This is the top half of a quadcopter's folding arm, and it carries one rotor; put the datum on the rotor's axis at ground level, with +x outward. At x = −41.5 mm the arm turns on a 6.6 mm post in a fork open from z = 20.2 to 27.7, with a stop 5 mm behind the post's axis; a cover closes it from below at z = 24. The rotor shaft needs two flanged bushes, 4 mm across and 3 mm long, below a gear 17.7 mm across from z = 31.8, and the motor, a can of 8.5 x 20 mm that needs cooling air, stands at x = −10.4 with its face at z = 29.8. The rotor lifts with 0.9 N and twists with 9.4 mN m, a snap-on cap covers the gear, and a year takes 200,000. The arm folds toward +y, and four leads, two from the motor and two from a lamp in the cover at x = −22, y = −3.65, leave round that side of the post. Three screws hold the cover: two of 1.4 x 5 mm, 15.4 mm from the rotor's axis and 40° to each side of +x, and one of 1.4 x 4 mm at x = −28.2, y = −4.3. A propeller guard plugs on from above, over two 4.1 mm pins in line with the outer two screws.

Gear mesh depends on the distance from motor to shaft, so one piece must hold both. I mould it in ABS, with 1.4 mm walls.

The shaft's bushes sit in the two ends of a 7.2 mm tower, from z = 21 to 30.6. That puts their middles 7.6 mm apart, which steadies the shaft against tilting. Each has a close 4.04 mm bore with three light ribs that only keep it in. Radial ribs tie the tower to the pod, and four 4 mm holes between them pass air to the motor. The motor pushes into a seat with six crush ribs, 0.2 mm tight.

The bar is a channel 14 mm wide. Lift bends it with 0.9 × 41.5 = 37 N mm at the hinge, which is little, but an open channel twists easily, so diagonal ribs cross it. A square heel behind the hinge's eye meets the stop. Two barbs on the pod hold the cap.

The part in build123d (millimetres):

```python
"""Arm A."""

import functools
import math
from build123d import *

THIN = 1.4  # arms and seats of screws
DRAFT = 1
BAR_DRAFT = 3
CRUSH_RIB, CRUSH = 0.9, 0.2  # ribs in press fits: their width, and how tight they are across the seat
ARM_LENGTH = 41.5  # hinge to rotor
SEAM = 24
STOP_BACK = 5
POST_D = 6.6
POST_PLAY = 0.2
SMALL = (1.4, 5)
SHORT = (1.4, 4)
SMALL_PILOT = 1.1
BAR_HALF, BAR_LOW, BAR_HIGH = 7, 20.4, 27.6
POD_R, LOBE_R, POD_TOP = 13, 6.2, 32.5
SOCKET_R = 17.8
SOCKET_HIGH = 28.4
GUARD_POST_R, GUARD_POST_ANGLE, GUARD_POST_D, GUARD_POST_TOP = 15.4, 40, 5, 32.2
GUARD_PIN_D = 4.1  # the posts step down to this over the socket
BARB_Y, BARB_Z, BARB_WIDE, BARB_OUT = 12.7, 29.9, 3.8, 0.75
POD_SEAT, EYE_OUTER = 23, 9.2
BAR_VENT_X, BAR_VENT_PITCH = -19, 3.6
ARROW_X, ARROW_R, ARROW_WIDE, ARROW_DEEP = -29, 5.5, 0.9, 0.25  # shows which way the rotor turns
LAMP_X, LAMP_Y = -22, -3.65
BAR_SCREW, BAR_SEAT, BAR_SPIGOT = (-28.2, -4.3), 21.7, (2.9, 22.8)  # the spigot's diameter and end
ARM_RIB, TRUSS_Y, TRUSS_LOW = 1.1, 2.7, 24.1
MODULE = 0.4
PINION_TEETH = 9
GEAR_TEETH = 43
CENTRES = MODULE * (PINION_TEETH + GEAR_TEETH) / 2
MOTOR_D = 8.5
MOTOR_L = 20
MOTOR_TOP = 29.8
BUSH_D = 4
TOWER_LOW, TOWER_HIGH, TOWER_D, BUSH_SEAT, BUSH_CRUSH = 21, 30.6, 7.2, 2.7, 0.08


def tan(angle):
    return math.tan(math.radians(angle))


def polar(r, angle, about=(0, 0)):
    return (about[0] + r * math.cos(math.radians(angle)), about[1] + r * math.sin(math.radians(angle)))


def both_sides(half):
    """A closed outline from its +x half, listed from front to back."""
    return [*half, *[(-x, y) for x, y in reversed(half)]]


def box(x0, x1, y0, y1):
    x0, x1, y0, y1 = *sorted((x0, x1)), *sorted((y0, y1))
    return [(x0, y0), (x1, y0), (x1, y1), (x0, y1)]


def shifted(points, by):
    """The outline with each side moved inward; by is one distance, or one for each side."""
    sides = list(zip(points, [*points[1:], points[0]]))
    way = math.copysign(1, sum(a[0] * b[1] - b[0] * a[1] for a, b in sides))
    lines = []
    for (a, b), d in zip(sides, by if isinstance(by, list) else [by] * len(sides)):
        nx, ny = way * (a[1] - b[1]) / math.dist(a, b), way * (b[0] - a[0]) / math.dist(a, b)
        lines.append((nx, ny, nx * a[0] + ny * a[1] + d))
    return [((c * q - b * r) / (a * q - b * p), (a * r - c * p) / (a * q - b * p)) for (a, b, c), (p, q, r) in zip([lines[-1], *lines], lines)]


def flat(points, z=0):
    return Face(Wire.make_polygon([(x, y, z) for x, y in points]))


def pad(points, z0, z1, angle=DRAFT, mode=Mode.ADD):
    """Raises an outline from z0 to z1, narrowing by the draft (one angle, or one for each side)."""
    by = [abs(z1 - z0) * tan(a) for a in angle] if isinstance(angle, list) else abs(z1 - z0) * tan(angle)
    if angle:
        loft([flat(points, z0), flat(shifted(points, by), z1)], ruled=True, mode=mode)
    else:
        extrude(flat(points, z0), z1 - z0, dir=(0, 0, 1), mode=mode)


def boss(places, z0, z1, d, angle=DRAFT, mode=Mode.ADD):
    """Round bosses, or holes, d across at z0 and narrowing toward z1."""
    high, turn = abs(z1 - z0), (180 * (z1 < z0), 0, 0)
    with Locations(*[Location((x, y, z0), turn) for x, y in places]):
        if angle:
            Cone(d / 2, d / 2 - high * tan(angle), high, align=(Align.CENTER, Align.CENTER, Align.MIN), mode=mode)
        else:
            Cylinder(d / 2, high, align=(Align.CENTER, Align.CENTER, Align.MIN), mode=mode)


def bore(places, z0, z1, d, angle=0):
    boss(places, z0, z1, d, angle, Mode.SUBTRACT)


def crush_ribs(r, angles, z0, z1, about=(0, 0), draft=0):
    """Round ribs with their axes on the radius r, pointed at z0 to lead the other part in."""
    places, shoulder = [polar(r, a, about) for a in angles], z0 + math.copysign(0.6, z1 - z0)
    boss(places, shoulder, z1, CRUSH_RIB, -draft)
    boss(places, shoulder, z0, CRUSH_RIB, 25)


def rib(a, b, z0, z1, wide=ARM_RIB):
    """A rib from a to b, with its root at z0."""
    heading = math.degrees(math.atan2(b[1] - a[1], b[0] - a[0]))
    pad([polar(wide / 2, heading + turn, end) for end, turn in ((a, 90), (a, -90), (b, -90), (b, 90))], z0, z1, 0.6)


def across(profile, x0, x1, mode=Mode.ADD):
    """Extrudes a side view (y, z) from x0 to x1."""
    extrude(Face(Wire.make_polygon([(x0, y, z) for y, z in profile])), x1 - x0, dir=(1, 0, 0), mode=mode)


def egg(z, x0, r0, x1, r1):
    """The outline round two circles on the arm's axis."""
    turn = 90 + math.degrees(math.asin((r0 - r1) / (x0 - x1)))
    big, small = [[(*polar(r, a, (x, 0)), z) for a in angles] for r, x, angles in ((r0, x0, (-turn, 0, turn)), (r1, x1, (turn, 180, -turn)))]
    return Face(Wire([Edge.make_three_point_arc(*big), Edge.make_line(big[2], small[0]), Edge.make_three_point_arc(*small), Edge.make_line(small[2], big[0])]))


def bar_outline(z, inset):
    """The bar from the pod to the hinge's eye, with the heel that meets the open stop."""
    r, hinge = BAR_HALF - inset, (-ARM_LENGTH, 0)
    heel = (-ARM_LENGTH - STOP_BACK + inset, -r)
    notch = (heel[0], -math.sqrt(r * r - (STOP_BACK - inset) ** 2))
    line = Wire.make_polygon([(*p, z) for p in (notch, heel, (-7, -r), (-7, r), (-ARM_LENGTH, r))], close=False)
    return Face(Wire([*line.edges(), Edge.make_three_point_arc((-ARM_LENGTH, r, z), (*polar(r, 180, hinge), z), (*notch, z))]))


def bar(z1, wall=0):
    """One half of the bar, from the seam to z1; with wall, its room."""
    way = math.copysign(1, z1 - SEAM)
    z0, z1 = SEAM - way * bool(wall), z1 - way * wall
    with BuildPart() as half:
        loft([bar_outline(z, wall + (z - SEAM) * way * tan(BAR_DRAFT)) for z in (z0, z1)], ruled=True)
        if not wall:
            chamfer([e for e in half.edges().group_by(Axis.Z)[-(way > 0)] if e.center().X < -8], 0.6)
    return half.part


def sector(r0, r1, a0, a1, z, about=(0, 0)):
    outer, inner = [[(*polar(r, a, about), z) for a in (a0, (a0 + a1) / 2, a1)] for r in (r1, r0)]
    return Face(Wire([Edge.make_three_point_arc(*outer), Edge.make_line(outer[2], inner[2]), Edge.make_three_point_arc(*inner[::-1]), Edge.make_line(inner[0], outer[0])]))


GUARD_POSTS = [polar(GUARD_POST_R, s * GUARD_POST_ANGLE) for s in (-1, 1)]
KEY_R, KEY_ANGLE = SOCKET_R - THIN, 28  # the pocket in the cover, under the guard's socket
WIRE_GATE = (55, 200, 23.6, BAR_HIGH - THIN)  # the leads' opening round the eye: from and to what angle, and heights


def wire_gate(mode=Mode.SUBTRACT):
    a0, a1, z0, z1 = WIRE_GATE
    extrude(sector(4.9, BAR_HALF + 1.5, a0, a1, z0, (-ARM_LENGTH, 0)), z1 - z0, dir=(0, 0, 1), mode=mode)


def barb_flats(mode=Mode.SUBTRACT):
    for s in (-1, 1):
        pad([(s * x, s * y) for x, y in box(-BARB_WIDE / 2, BARB_WIDE / 2, BARB_Y, BARB_Y + 2.3)], BARB_Z, SEAM - 1, [-0.8, -3, -3, -3], mode)


@functools.cache
def make_arm_a():
    """The arm's top half with its gear carrier, for the front left and rear right corners."""
    deck, motor, hinge, axis = BAR_HIGH - THIN, [(-CENTRES, 0)], [(-ARM_LENGTH, 0)], [(0, 0)]
    lean = (POD_TOP - SEAM) * tan(DRAFT)
    with BuildPart() as room:
        add(bar(BAR_HIGH, THIN))
        loft([egg(z, 0, POD_R - THIN, -CENTRES, LOBE_R - THIN) for z in (SEAM - 1, deck)], ruled=True)
        pad([(-CENTRES + x, y) for x, y in both_sides([(2.4, -8), (5.5, -3), (5.5, 3), (2.4, 8)])], SEAM - 1, deck, 0, Mode.SUBTRACT)  # the motor's bulkhead
    with BuildPart() as gear_room:
        boss(axis, POD_TOP, BAR_HIGH, 2 * (POD_R - THIN - lean))
        bore(motor, BAR_HIGH - 1, MOTOR_TOP + 1.2, MOTOR_D + 2.8, DRAFT)
        boss(motor, POD_TOP, MOTOR_TOP + 1.2, 2 * (LOBE_R - THIN - lean), 0)
    with BuildPart() as arm:
        add(bar(BAR_HIGH))
        loft([egg(z, 0, POD_R - d, -CENTRES, LOBE_R - d) for z, d in ((SEAM, 0), (POD_TOP, lean))], ruled=True)
        # the guard's socket: a curved wall between two hollow posts, with a third post in the middle
        loft([sector(POD_R - 1, SOCKET_R - d, -GUARD_POST_ANGLE, GUARD_POST_ANGLE, z) for z, d in ((SEAM, 0), (SOCKET_HIGH, 0.15))], ruled=True)
        for a0, a1 in ((-29, -8), (8, 29)):
            extrude(sector(POD_R + 0.1, SOCKET_R - 1.4, a0, a1, SEAM + 1.4), SOCKET_HIGH - SEAM, dir=(0, 0, 1), mode=Mode.SUBTRACT)
        boss(GUARD_POSTS, SEAM, SOCKET_HIGH + 0.1, GUARD_POST_D + 0.1, 1.5)
        boss(GUARD_POSTS, SOCKET_HIGH, GUARD_POST_TOP, GUARD_PIN_D, 1.5)
        for s in (-1, 1):
            pad([polar(r, s * GUARD_POST_ANGLE + a) for r, a in ((POD_R - 1, -7), (GUARD_POST_R, -5.5), (GUARD_POST_R, 5.5), (POD_R - 1, 7))], SEAM, GUARD_POST_TOP - 0.3)
        boss([(GUARD_POST_R - 0.4, 0)], SOCKET_HIGH - 0.5, SOCKET_HIGH + 2.4, 3.2)
        pad(box(POD_R - 1, GUARD_POST_R - 0.4, -1.1, 1.1), SOCKET_HIGH - 0.5, SOCKET_HIGH + 2.2)
        bore(GUARD_POSTS, GUARD_POST_TOP, GUARD_POST_TOP - 2, 2.2)
        bore([(GUARD_POST_R - 0.3, 0)], SOCKET_HIGH + 3, SOCKET_HIGH - 0.5, 1.2)
        add([room.part, gear_room.part], mode=Mode.SUBTRACT)
        # barbs for the cap's loops, each over a flat that lets the core reach it
        barb_flats()
        for s in (-1, 1):
            root, tip = s * (BARB_Y - 0.3), s * (BARB_Y + BARB_OUT)
            across([(root, BARB_Z), (tip, BARB_Z), (tip, BARB_Z + 0.5), (root, POD_TOP - 0.1)], -BARB_WIDE / 2, BARB_WIDE / 2)
        # the shaft's tower, ribbed to the pod's wall, with holes for the motor's cooling air between the ribs
        boss(axis, BAR_HIGH, TOWER_HIGH, TOWER_D)
        boss(axis, deck, TOWER_LOW, TOWER_D)
        for a in range(-120, 181, 60):
            for z0, z1 in ((BAR_HIGH, TOWER_HIGH - 0.2), (deck, SEAM + 0.1)):
                rib(polar(2.8, a), polar(5.4 if a == 180 else POD_R - 1, a), z0, z1)
        bore([polar(8, a) for a in (-90, -30, 30, 90)], BAR_HIGH, deck, 4)
        for z0, z1 in ((TOWER_HIGH, TOWER_HIGH - BUSH_SEAT), (TOWER_LOW, TOWER_LOW + BUSH_SEAT)):
            bore(axis, z0, z1, BUSH_D + 0.04)  # a close bore carries the bush; the ribs only keep it in
            crush_ribs((BUSH_D - BUSH_CRUSH + CRUSH_RIB) / 2, (0, 120, 240), z0, z1)
        bore(axis, TOWER_LOW, TOWER_HIGH, 3.2, DRAFT)
        # the motor's seat, with two shells below the seam so that it holds half the can
        shells = ((0, MOTOR_TOP - MOTOR_L / 2), (180, BAR_LOW + THIN + 0.3))
        for a, low in shells:
            loft([sector(3, 5.6 - d, a - 43 + 5 * d, a + 43 - 5 * d, z, motor[0]) for z, d in ((SEAM + 0.2, 0), (low, 0.06))], ruled=True)
        bore(motor, shells[0][1], MOTOR_TOP, MOTOR_D + 0.26, 0.6)
        for angles, low in (*[((a - 32, a + 32), low) for a, low in shells], ((-90, 90), SEAM)):
            crush_ribs((MOTOR_D - CRUSH + CRUSH_RIB) / 2 + 0.03, angles, low, MOTOR_TOP + 0.2, motor[0], 0.55)
        bore(motor, MOTOR_TOP, POD_TOP, 5.4)
        # a truss that stiffens the channel against twisting; the leads lie between it and the wall
        ends, side = (-ARM_LENGTH + 5.4, LAMP_X - 3.4), THIN - BAR_HALF - 0.2
        rib((-ARM_LENGTH + 3, TRUSS_Y), (ends[1] + 0.5, TRUSS_Y), deck, TRUSS_LOW)
        rib((ends[0], TRUSS_Y - 0.2), BAR_SCREW, deck, TRUSS_LOW, THIN)
        rib((ends[1], TRUSS_Y - 0.2), (ends[0], side), deck, TRUSS_LOW, THIN)
        # the hinge's eye, the spigot of the bar's screw and a key under the guard's socket carry the shear between the halves
        boss(hinge, deck, BAR_LOW, EYE_OUTER + 0.1, 0.6)
        bore(hinge, BAR_LOW, BAR_HIGH, POST_D + 0.04 + POST_PLAY, 0.65)
        boss([BAR_SCREW], deck, BAR_SPIGOT[1], BAR_SPIGOT[0] + 0.06, 0.6)
        pad(box(BAR_SCREW[0] - 1, BAR_SCREW[0] + 1, BAR_SCREW[1] - 1, side), deck, TRUSS_LOW, 0.6)
        loft([sector(KEY_R - 1.25 + d, KEY_R - 0.02 - d, 0.2 + 4 * d - KEY_ANGLE, KEY_ANGLE - 0.2 - 4 * d, z) for z, d in ((SEAM, 0), (SEAM - 1, 0.05))], ruled=True)
        # the cover's screw holes, and the pin that holds the lamp down
        bore([BAR_SCREW], BAR_SPIGOT[1], BAR_SEAT + SHORT[1] + 0.6, SMALL_PILOT + 0.03, 0.6)
        bore(GUARD_POSTS, SEAM, POD_SEAT + SMALL[1] + 0.9, SMALL_PILOT + 0.03, 0.6)
        boss([(LAMP_X, LAMP_Y)], deck, SEAM + 0.1, 1.3, 0)
        with BuildSketch(Plane.XY.offset(BAR_HIGH - ARROW_DEEP)):
            centre = (ARROW_X + ARROW_R, 0)
            add(sector(ARROW_R - ARROW_WIDE / 2, ARROW_R + ARROW_WIDE / 2, 158, 220, 0, centre))
            Polygon(*[polar(r, a, centre) for r, a in ((ARROW_R + 1.1, 160), (ARROW_R - 1.1, 160), (ARROW_R, 136))], align=None)
        extrude(amount=ARROW_DEEP, mode=Mode.SUBTRACT)
        wire_gate()
        with BuildSketch(Plane.XY.offset(deck - 0.1)):
            with Locations((BAR_VENT_X, 0)):
                with GridLocations(0, BAR_VENT_PITCH, 1, 3):
                    SlotOverall(2.4, 1.2)
        extrude(amount=THIN + 0.2, mode=Mode.SUBTRACT)
    return arm.part


result = make_arm_a()
```
